- Frees a pluggable module from its cage: drawn 2 mm forward, it lifts two cage fingers flush with the module's sides.
- Datum: x from the module's front, y from the centre, z from mid-height.
- Cage fingers: 3.5 mm high, ends at x 28.
- Housing sides at y 9.175, with channels to y 8.575 that deepen to y 7.87 just ahead of shoulders at x 28. A slot 1.8 mm high runs on between the shoulders to x 31.1. Nose top at z 5.35.
- Return springs: inside diameter 1.2 mm, axes at y 7.75, z 1.1. They push rearward at x 20.6, 0.9 N each at rest; their pockets end at x 22.2.
- A lever's hooks pull forward at x 6.2, z 1.05, y 9.8 to 10.5; 7 N a side.
- The lever is a bail. Its stops stand out from the nose's sides, back to x 6.13 and up to z -0.64; the slider must pass over them.
- Fixed pins, 1.7 mm, at x 3.5, z 3.55.
- 100,000 a year.

Both fingers must rise together, so one piece spans the nose: a brace on top, a cheek down each side, and an arm running back from each cheek. The channels are 0.6 mm deep, which suits 0.5 mm strip. I use half-hard 304, cut and bent in a progressive die.

Each arm ramps inward at 14 degrees to a dip that rides on the pocket's floor, so a finger cannot push it down. At the dip the arm narrows to a tip only 1.4 mm high, which passes through the slot and rises to a flat crest, flush with the side. After 1.4 mm of travel the crest spans the shoulder and carries the finger. The tip's tail turns inward so that it cannot catch on the cage.

Bent lugs reach y 10.75 under the hooks. Bent tabs take the springs, each with a 0.8 mm nose inside the coil. Slots round the pins end the travel at 2.1 mm.

The part in FreeCAD (millimetres):

```python
"""Latch slider. Here z = 0 lies 7.25 mm below the module's mid-height."""

from math import radians, sin, tan
import FreeCAD as App
import Part
from FreeCAD import Vector

WIDTH = 18.35
HEIGHT = 8.5
SIDE = WIDTH / 2
SINK_Z = 3  # the face on which the host's heat sink rides
AXIS_Z = SINK_Z + HEIGHT / 2
RUN = 0.2
NOSE_L = 8.1
NOSE_Z1 = 12.6
FLANGE_Z1 = 13.3
NOSE_SIDE = SIDE - 0.6
SLIDER_T, SLIDER_R, STROKE, OVERRUN = 0.5, 0.5, 2, 0.1
SLIDER_Y = SIDE - SLIDER_T / 2  # middle of cheek and arm
BRACE_Z = NOSE_Z1 + RUN  # underside
BRACE_X0, BRACE_X1, SCALLOP_X = 1.8, NOSE_L, 3.9
SCALLOP = [(BRACE_X0, 7.2, 1), (SCALLOP_X, 5.3, 2.5)]  # x, y, radius
ARM_Z0, ARM_Z1, GUSSET, TIP_W = AXIS_Z - 1.8, AXIS_Z + 1.8, 1.3, 1.4
RAMP_X = 24.5
ARM_END = 27.3
DIP_X = 27.9
RAMP_ANGLE = 14
TIP_ANGLE = 35
LAND_L, TAIL_L = 1.05, 0.65  # the tip's flat crest, flush with the side, and its tail, turned in to lead into the cage
DIP = (DIP_X - RAMP_X) * tan(radians(RAMP_ANGLE))
CREST_X = DIP_X + DIP / tan(radians(TIP_ANGLE))
TIP_X = CREST_X + LAND_L + TAIL_L
ARM = [(BRACE_X1, SLIDER_Y), (RAMP_X, SLIDER_Y), (DIP_X, SLIDER_Y - DIP), (CREST_X, SLIDER_Y), (CREST_X + LAND_L, SLIDER_Y),
       (TIP_X, SLIDER_Y - TAIL_L * tan(radians(TIP_ANGLE)))]
LUG_X0, LUG_X1, LUG_Z, LUG_Y = 5.1, 6.2, 8.3, 10.75
LUG_ROOT_X0, LUG_ROOT_X1, RELIEF, RELIEF_PAST = 4.7, 6.8, 0.65, 0.25
WAIST = [(LUG_ROOT_X1 + RELIEF, 6.85, 1), (9, 6.85, 0.5), (10, ARM_Z0, 0.5)]  # clears the bail's stop
SPRING_X = 13.6
SPRING_Y = 7.75
SPRING_Z = 8.35
SPRING_L = 7
TAB_X, TAB_W, TAB_Y, TAB_NOSE = SPRING_X + SPRING_L, 1.6, 6.95, 0.8
PIVOT_X = 3.5
PIVOT_Z = 10.8
PIVOT_HOLE = 1.9
JOURNAL_D = 1.7
SLOT_L = STROKE + OVERRUN - (PIVOT_HOLE - JOURNAL_D) / 2  # the slider's slot ends on the pin


def block(x0, x1, y0, y1, z0, z1):
    """A box between two corners."""
    return Part.makeBox(x1 - x0, y1 - y0, z1 - z0, Vector(x0, y0, z0))


def round_along(solid, axis, radius):
    """Fillet the edges that run along an axis."""
    edges = [e for e in solid.Edges if abs(e.tangentAt(e.FirstParameter).dot(axis)) > 0.999]
    return solid.makeFillet(radius, edges)


def on_xz(face):
    """Stand a flat face up, its v along z."""
    face.Placement = App.Placement(Vector(0, 0, 0), App.Rotation(Vector(1, 0, 0), 90))
    return face


def on_yz(face, x):
    """Stand a flat face across x, its u along y and its v along z."""
    face.Placement = App.Placement(Vector(x, 0, 0), App.Rotation(Vector(1, 1, 1), 120))
    return face


def outline(corners):
    """A face through corners (u, v) or (u, v, radius)."""
    points = [Vector(c[0], c[1], 0) for c in corners]
    arcs, ends = [], []
    for i, (u, v, *radius) in enumerate(corners):
        p = points[i]
        if not radius:
            arcs.append(None)
            ends.append((p, p))
            continue
        r = radius[0]
        back = (points[i - 1] - p).normalize()
        ahead = (points[(i + 1) % len(points)] - p).normalize()
        half = back.getAngle(ahead) / 2
        start, end = p + back * (r / tan(half)), p + ahead * (r / tan(half))
        middle = p + (back + ahead).normalize() * (r / sin(half) - r)
        arcs.append(Part.Arc(start, middle, end).toShape())
        ends.append((start, end))
    edges = []
    for i, arc in enumerate(arcs):
        if arc:
            edges.append(arc)
        a, b = ends[i][1], ends[(i + 1) % len(ends)][0]
        if (b - a).Length > 1e-6:
            edges.append(Part.LineSegment(a, b).toShape())
    return Part.Face(Part.Wire(edges))


def strip(middle, radius, thickness):
    """The section of a bent strip, from its middle line and inside radius."""
    points = [Vector(u, v, 0) for u, v in middle]
    steps = [(b - a).normalize() for a, b in zip(points, points[1:])]
    left, right = [], []
    for p, before, after in zip(points, steps[:1] + steps, steps + steps[-1:]):
        scale = thickness / 2 / (1 + before.dot(after))
        du, dv = -(before.y + after.y) * scale, (before.x + after.x) * scale
        turn = before.cross(after).z
        inside, outside = (radius,), (radius + thickness,)
        if abs(turn) < 1e-6:  # an end of the strip
            inside = outside = ()
        left.append((p.x + du, p.y + dv, *(inside if turn > 0 else outside)))
        right.append((p.x - du, p.y - dv, *(outside if turn > 0 else inside)))
    return outline(left + right[::-1])


brace, bend = BRACE_Z + SLIDER_T / 2, SLIDER_R + SLIDER_T / 2
lug_root, tab_root = LUG_Z + bend, SPRING_Z - bend

# Half of the brace with its cheek, and the arm with its dip and tip
cheek = [(0, brace), (SLIDER_Y, brace), (SLIDER_Y, ARM_Z0)]
slider = on_yz(strip(cheek, SLIDER_R, SLIDER_T), BRACE_X0).extrude(Vector(BRACE_X1 - BRACE_X0, 0, 0))
arm = strip(ARM, SLIDER_R, SLIDER_T).translated(Vector(0, 0, ARM_Z0)).extrude(Vector(0, 0, ARM_Z1 + GUSSET - ARM_Z0))
tip0, tip1, relief = AXIS_Z - TIP_W / 2, AXIS_Z + TIP_W / 2, lug_root + RELIEF_PAST
side_view = [(BRACE_X0, FLANGE_Z1), (BRACE_X0, relief), (LUG_ROOT_X0, relief, 0.24), (LUG_ROOT_X0, lug_root),
             (LUG_ROOT_X1, lug_root), (LUG_ROOT_X1, relief, 0.24), (LUG_ROOT_X1 + RELIEF, relief, 0.24), *WAIST,
             (ARM_END, ARM_Z0, 0.3), (ARM_END, tip0, 0.2), (TIP_X + 1, tip0), (TIP_X + 1, tip1), (ARM_END, tip1, 0.2),
             (ARM_END, ARM_Z1, 0.3), (BRACE_X1 + GUSSET, ARM_Z1), (BRACE_X1, ARM_Z1 + GUSSET), (BRACE_X1, FLANGE_Z1)]
slider = slider.fuse(arm).removeSplitter().common(on_xz(outline(side_view)).extrude(Vector(0, WIDTH, 0)))
scallop = [(0, NOSE_SIDE), (BRACE_X0, NOSE_SIDE), *SCALLOP, (SCALLOP_X, 0), (0, 0)]
slider = slider.cut(outline(scallop).translated(Vector(0, 0, BRACE_Z)).extrude(Vector(0, 0, SLIDER_T)))

# Slot for the pivot pin, notch round the spring tab
slot_x1, slot_r = PIVOT_X + SLOT_L, PIVOT_HOLE / 2
a, b = Vector(PIVOT_X, PIVOT_Z - slot_r, 0), Vector(slot_x1, PIVOT_Z - slot_r, 0)
c, d = Vector(slot_x1, PIVOT_Z + slot_r, 0), Vector(PIVOT_X, PIVOT_Z + slot_r, 0)
slot = Part.Face(Part.Wire([
    Part.LineSegment(a, b).toShape(),
    Part.Arc(b, Vector(slot_x1 + slot_r, PIVOT_Z, 0), c).toShape(),
    Part.LineSegment(c, d).toShape(),
    Part.Arc(d, Vector(PIVOT_X - slot_r, PIVOT_Z, 0), a).toShape(),
]))
slot = on_xz(slot).extrude(Vector(0, WIDTH, 0))
notch_z = tab_root - RELIEF_PAST
notch = block(TAB_X - TAB_NOSE - RELIEF, TAB_X + TAB_W + RELIEF, 0, WIDTH, notch_z, notch_z + 3)
notch = round_along(notch, Vector(0, 1, 0), 0.25)
slider = slider.cut(slot).cut(notch)

# The lug is broad through its bend, where it also centres the bail, and narrow under the hook
lug = [(SLIDER_Y, relief), (SLIDER_Y, LUG_Z), (LUG_Y, LUG_Z)]
slider = slider.fuse(
    on_yz(strip(lug, SLIDER_R, SLIDER_T), LUG_ROOT_X0).extrude(Vector(LUG_ROOT_X1 - LUG_ROOT_X0, 0, 0))
).removeSplitter()
for x0, x1 in ((LUG_ROOT_X0, LUG_X0), (LUG_X1, LUG_ROOT_X1)):
    slider = slider.cut(block(x0, x1, SLIDER_Y + bend, LUG_Y, ARM_Z0, ARM_Z1))

tab = [(SLIDER_Y, tab_root - RELIEF_PAST), (SLIDER_Y, SPRING_Z), (TAB_Y, SPRING_Z)]
slider = slider.fuse(on_yz(strip(tab, SLIDER_R, SLIDER_T), TAB_X).extrude(Vector(TAB_W, 0, 0))).removeSplitter()
tab_nose = block(TAB_X - TAB_NOSE, TAB_X + TAB_NOSE, SPRING_Y - TAB_NOSE / 2, SPRING_Y + TAB_NOSE / 2,
                 SPRING_Z - SLIDER_T / 2, SPRING_Z + SLIDER_T / 2)
tab_nose = round_along(tab_nose, Vector(0, 0, 1), 0.3)
slider = slider.fuse(tab_nose).removeSplitter()
slider = slider.fuse(slider.mirror(Vector(0, 0, 0), Vector(0, 1, 0))).removeSplitter()

result = slider
Part.show(result)
```
